- Holds a depth camera behind a window, looking down at the floor ahead of a robot. The near edge of its view must fall about 0.5 m ahead, from 888 mm up.
- Datum: front face of a steel flange, on the centreline, at the flange's lower edge.
- The flange is 25 mm high, with holes for M3 screws from behind at x ±18, 11 mm up. A door bolt's solenoid, fitted later, stands 6 mm behind the flange, from x −45 to −15.
- Camera: 60 × 17 × 11 mm, 25 g. Face centre 19 mm ahead and 16 mm up, tilted 32° down.
- Each end of the camera has two M3 threads 9 mm apart, at mid-depth. Its lead leaves the back on the centreline, 4 mm below the middle, and passes through a 12 mm wide notch in the flange, open at the top and 14 mm up at its foot.
- The window's inner face is 24 mm ahead; its fixings leave 46 mm to each side.
- 2,000 a year. Indoors, with the shake of a rolling robot.

The camera can only be gripped by its ends, so the bracket is a fork: a back against the flange and two cheeks, folded from 2 mm steel. The holes in the cheeks are cut at the 32° tilt, but they set it only roughly: a 3.4 mm hole leaves an M3 screw 0.2 mm of play all round, and over 9 mm between the screws that is 2.5° either way. One degree of error moves the near edge of the view by about 20 mm, so it could stray by 50 mm. The camera is therefore held in a 32° gauge while its end screws are tightened.

Two bends and a zinc coat never give an exact width. I make the fork 60.4 mm inside for the 60 mm camera; the four end screws then draw the thin cheeks onto it.

The cheeks reach 21 mm forward, 3 mm short of the window. Two pressed-in M3 nuts take the screws from behind the flange. The solenoid, 6 mm behind it, leaves no room for a driver at the left screw, so the bracket goes on before the solenoid. A 12 mm notch, open at the top, lets the lead through the back, so the camera can be taken out without unplugging its far end.

CAD program (build123d, mm):

```python
"""Camera bracket. A fork before the steel flange; the holes in its cheeks carry the camera at its tilt.

x points right, y to the rear and z up. The brief's datum lies at (0, -150, 872).
"""

from build123d import *

CLEAR = {3: 3.4, 3.5: 4, 4: 4.5, 4.2: 4.6, 5: 5.5, 6: 6.6, 8: 9}  # clearance holes
CLINCH_HOLE = {3: 4.2, 4: 5.4, 5: 6.4, 6: 8.7}
SHEET, BEND_R = 2, 2
MOUTH_Y = -150
CAMERA_SIZE, CAMERA_Y, CAMERA_Z, CAMERA_TILT, CAMERA_PITCH = (60, 17, 11), -169, 888, 32, 9
CAMERA_BRACKET_Z, CAMERA_BRACKET_H, CAMERA_BRACKET_L, CAMERA_BRACKET_SCREWS = 877, 22, 21, [(-18, 883), (18, 883)]
CAMERA_PLAY = 0.2  # at each cheek of the fork, until its screws close it
CAMERA_WAY_W, CAMERA_WAY_Z = 12, 886  # a notch for its lead
UP = (0, 0, 1)
RIGHT = (1, 0, 0)
FRONT = (0, -1, 0)
REAR = (0, 1, 0)
BASED = (Align.CENTER, Align.CENTER, Align.MIN)


def at(point, way=UP):
    """A place at the point, with its z along the way."""
    return Plane(point, x_dir=REAR if abs(way[0]) > 0.9 else RIGHT, z_dir=way).location


def across(y):
    """The upright plane at y: x to the right, z up, facing the front."""
    return Plane.XZ.offset(-y)


def bores(places, d, depth):
    with Locations(*places):
        Cylinder(d / 2, depth, align=BASED, mode=Mode.SUBTRACT)


def folded(plane, points, t=SHEET, r=BEND_R):
    """The section of a sheet folded along a line through its middle."""
    line = [Vector(*p) for p in points]
    sides = [Vector(a.Y - b.Y, b.X - a.X).normalized() * (t / 2) for a, b in zip(line, line[1:])]
    shifts = [sides[0], *((a + b) / (1 + a.normalized().dot(b.normalized())) for a, b in zip(sides, sides[1:])), sides[-1]]
    with BuildSketch(plane) as section:
        with BuildLine():
            Polyline(*(p + s for p, s in zip(line, shifts)), *(p - s for p, s in zip(line[::-1], shifts[::-1])), close=True)
        make_face()
        for k in range(1, len(line) - 1):
            inward = 1 if sides[k - 1].cross(sides[k]).Z > 0 else -1
            fillet(section.vertices().sort_by_distance(line[k] + shifts[k] * inward)[0], r)
            fillet(section.vertices().sort_by_distance(line[k] - shifts[k] * inward)[0], r + t)
    return section.sketch


CAMERA_PLACE = Pos(0, CAMERA_Y, CAMERA_Z) * Rot(CAMERA_TILT, 0, 0) * at((0, 0, 0), FRONT)  # the middle of its face, with z along its view
CAMERA_HOLES = [at((s * CAMERA_SIZE[0] / 2, k * CAMERA_PITCH / 2, -CAMERA_SIZE[2] / 2), (s, 0, 0)) for s in (-1, 1) for k in (-1, 1)]  # in its ends, pointing outward
CHEEK_HOLES = [CAMERA_PLACE * hole * Pos(0, 0, CAMERA_PLAY) for hole in CAMERA_HOLES]


def camera_way():
    with BuildSketch(across(MOUTH_Y)) as notch:
        with Locations((0, CAMERA_WAY_Z)):
            RectangleRounded(CAMERA_WAY_W, CAMERA_BRACKET_H, 3, align=(Align.CENTER, Align.MIN))
    return notch.sketch


x, back, front = (CAMERA_SIZE[0] + SHEET) / 2 + CAMERA_PLAY, MOUTH_Y - SHEET / 2, MOUTH_Y - CAMERA_BRACKET_L
with BuildPart() as bracket:
    extrude(folded(Plane.XY.offset(CAMERA_BRACKET_Z), [(-x, front), (-x, back), (x, back), (x, front)]), amount=CAMERA_BRACKET_H, dir=UP)
    bores(CHEEK_HOLES, CLEAR[3], SHEET)
    bores([at((x, MOUTH_Y, z), FRONT) for x, z in CAMERA_BRACKET_SCREWS], CLINCH_HOLE[3], SHEET)
    extrude(camera_way(), amount=SHEET, both=True, mode=Mode.SUBTRACT)

result = bracket.part
```
